Inside an interferometer, a laser beam 2.1 mm wide is steered by two wedge prisms, each 6 mm across and 2 mm thick, and each prism needs a holder that turns in a reamed 10 mm bore. The two holders share 14 mm of this bore end to end; for 2.5 mm on either side of their joint the upper half of the block is cut away, so that a pin can reach in and turn them, and an M3 set screw then presses on each one 5 mm from the joint. A prism bends the beam by 4.5 mrad and must be set to about half a degree, its glass must not touch the parts at the holder's outer end, and the yearly need is 300 holders for use at 15 to 30 °C.

Half a degree of rotation moves the beam 4.5 x 0.0087 = 0.04 mrad, so the ring has to turn smoothly and without shake. Its outside is 9.97 mm, which leaves 0.03 mm in the bore. It is turned from 303 stainless steel, which cuts cleanly, and is passivated, which adds no thickness to that fit.

Each ring takes half of the shared bore, 7 mm. Six radial holes of 1.5 mm stand 1.7 mm from the joint, so they lie wholly within the 2.5 mm that is open. At 60 degrees apart, one of them is always within 30 degrees of upright for the pin.

The prism sits in a 6.1 mm seat at the other end, glued round its edge. The seat is 2.2 mm deep, so the glass stays 0.2 mm below the end face. A 5.4 mm bore behind it leaves a 0.3 mm ledge and ample room for the beam.

The model, in CadQuery:

```python
"""Wedge ring."""

import cadquery as cq

BREAK = 0.3
BOND = 0.05  # glue line round the prism
SLEEVE_D = 10
SLEEVE_PLAY = 0.03
CONE_BORE = 5.4
RING_L = 7
RING_SEAT = 4.8
RING_HOLES = 6
RING_HOLE_D = 1.5
RING_HOLE_AT = 1.7
WEDGE_D = 6

ring = (
    cq.Workplane("XY")
    .circle((SLEEVE_D - SLEEVE_PLAY) / 2)
    .extrude(RING_L)
    .faces("<Z or >Z")
    .edges()
    .chamfer(BREAK)
    .faces(">Z")
    .workplane()
    .cboreHole(CONE_BORE, WEDGE_D + 2 * BOND, RING_L - RING_SEAT)
)

cross_hole = (
    cq.Workplane("XZ", origin=(0, 0, RING_HOLE_AT))
    .circle(RING_HOLE_D / 2)
    .extrude(SLEEVE_D, both=True)
)
for i in range(RING_HOLES // 2):
    angle = i * 360 / (RING_HOLES // 2)
    ring = ring.cut(cross_hole.rotate((0, 0, 0), (0, 0, 1), angle))

result = ring
```
